Please design the main shell of a tool chest's lid; separate panels will close its two ends. Datums are the shoulder that the lid stands on, the front face of the case and its centreline.

The case is 510 wide. Inside the shoulder runs a rim 10 high, set in 7 mm at front and ends. The hinge pin is 269.3 behind the front face and 3 up. Its leaf is 490 long, reaches 30 from the pin, leans 8 degrees forward and offers its rear face 2.5 behind the pin. The lid turns back 112 degrees past the case's back, which is at 274.2.

Two keepers sit on the front, with 3 mm rivets at 165 and 199 each side, 8 up; each is pulled down with 200 N. Inside the front, a lock catch occupies 12 to 34 up. The top handle's 4 mm rivets are at 55 each side and 14 before and behind a line 136.4 from the front; they lift with 470 N. Between handle and lid lies a pressed bed of 0.8 mm steel, 216 wide and 244 deep, welded to the lid's top; its frame, raised 7 mm, takes that load out toward the lid's front and rear. The shelf above leaves 110 over the shoulder, and the folded handle takes 21 of that. 25,000 a year.

The handle's 470 N and the hinge both act on this shell, so I take 1 mm DC01. It is blanked, pressed, trimmed and pierced, then powder coated after welding.

Pressing lets an 11 mm flange run round each end without a notch. The edge there has a 3 mm outside radius, and the end panels are welded behind the flange. Folding would leave open corners to close by hand.

The front is upright and flush with the case. It needs 34 mm of flat for the catch, and a 12 mm radius above that makes the lid 46 high. The rear wall leans in 8 degrees to lie on the hinge leaf. It is cut away below 10 mm, so that it can swing past the back of the case.

The front edge ends 0.5 above the shoulder, leaving the end panels to carry the lid. Keeper holes are 3.3 and handle holes 4.3, all pierced in the die.

CAD program (OpenSCAD, mm):

```openscad
/*
Lid. A pressed wrapper, whose narrow flange runs round each end in one piece.

The shoulder is at z = 0, the centreline at x = 0, and the case's front face at y = 0.8.
*/

$fn = 96;

T = 0.8;
T_LID = 1;
B = 2 * T;
LAP = 14;
SMALL_HOLE = 3.3;
RIVET_HOLE = 4.3;
W = 510;
D = 275;
H = 300;
X = W / 2;
BACK_Y = D - B;
LID_H = 46;
LID_R = 12;
LID_CORNER = 3;
LID_EDGE = 11;
LID_LEAN = 8;
KNUCKLE_R = 2.5;
HINGE_Y = BACK_Y - T - KNUCKLE_R;
HINGE_UP = 3;
SKIRT_UP = 10;
LID_GAP = 0.5;  // the hems of the ends stand on the case, and the wrapper's edge stays clear
LID_Y = (T + HINGE_Y + KNUCKLE_R + T_LID) / 2;
LATCH_X = 182;
LATCH_RIVET = 17;
KEEPER_Z = H + 8;
KEEPER_HOLES = [for (x = [-LATCH_X, LATCH_X], dx = [-LATCH_RIVET, LATCH_RIVET]) [x + dx, KEEPER_Z - H]];
SADDLE_X = 55;
SADDLE_RIVET = 14;
SADDLE_HOLES = [for (x = [-SADDLE_X, SADDLE_X], y = [-SADDLE_RIVET, SADDLE_RIVET]) [x, LID_Y + y]];
eps = 0.01;

// Where the leaning rear wall stands at height z, so far inside the lid's skin
function rear_y(inset, z) =
    let (
        reach = KNUCKLE_R + T_LID - inset,
        wall_y = HINGE_Y + reach * cos(LID_LEAN),
        wall_z = HINGE_UP + reach * sin(LID_LEAN)
    )
    wall_y - (z - wall_z) * tan(LID_LEAN);

module lid_section(inset) {
    r = max(LID_R - inset, 3);
    z = LID_H - inset - r;
    hull() {
        polygon([
            [T + inset, -LAP],
            [rear_y(inset, -LAP), -LAP],
            [rear_y(inset, 0), 0],
            [T + inset, 0]
        ]);
        translate([T + inset + r, z]) circle(r);
        translate([rear_y(inset + r, z), z]) circle(r);
    }
}

// The lid's section, so far inside its skin, and run on below its edge; half is its reach each way in x.
module lid_block(inset, half) {
    rotate([90, 0, 90])
        linear_extrude(height = 2 * half, center = true)
            lid_section(inset);
}

// The block with its ends rounded over
module lid_form(inset) {
    r = LID_CORNER - inset;
    hull()
        for (a = [0 : 360 / $fn : 90])
            lid_block(inset + r * (1 - cos(a)), X - inset - r * (1 - sin(a)));
}

module keeper_holes() {
    for (p = KEEPER_HOLES)
        translate([p[0], T + T_LID + eps, p[1]])
            rotate([90, 0, 0])
                cylinder(h = T_LID + 2 * eps, d = SMALL_HOLE);
}

module saddle_holes() {
    for (p = SADDLE_HOLES)
        translate([p[0], p[1], LID_H - T_LID - eps])
            cylinder(h = T_LID + 2 * eps, d = RIVET_HOLE);
}

difference() {
    // The sheet that lies over the punch
    lid_form(0);
    lid_form(T_LID);

    lid_block(LID_EDGE, X + 1);
    translate([-X - 1, 0, -LID_H])
        cube([W + 2, 2 * D, LID_H + LID_GAP]);
    // room to swing past the back of the case
    translate([-X - 1, HINGE_Y, 0])
        cube([W + 2, 2 * D - HINGE_Y, SKIRT_UP]);

    keeper_holes();
    saddle_holes();
}
```
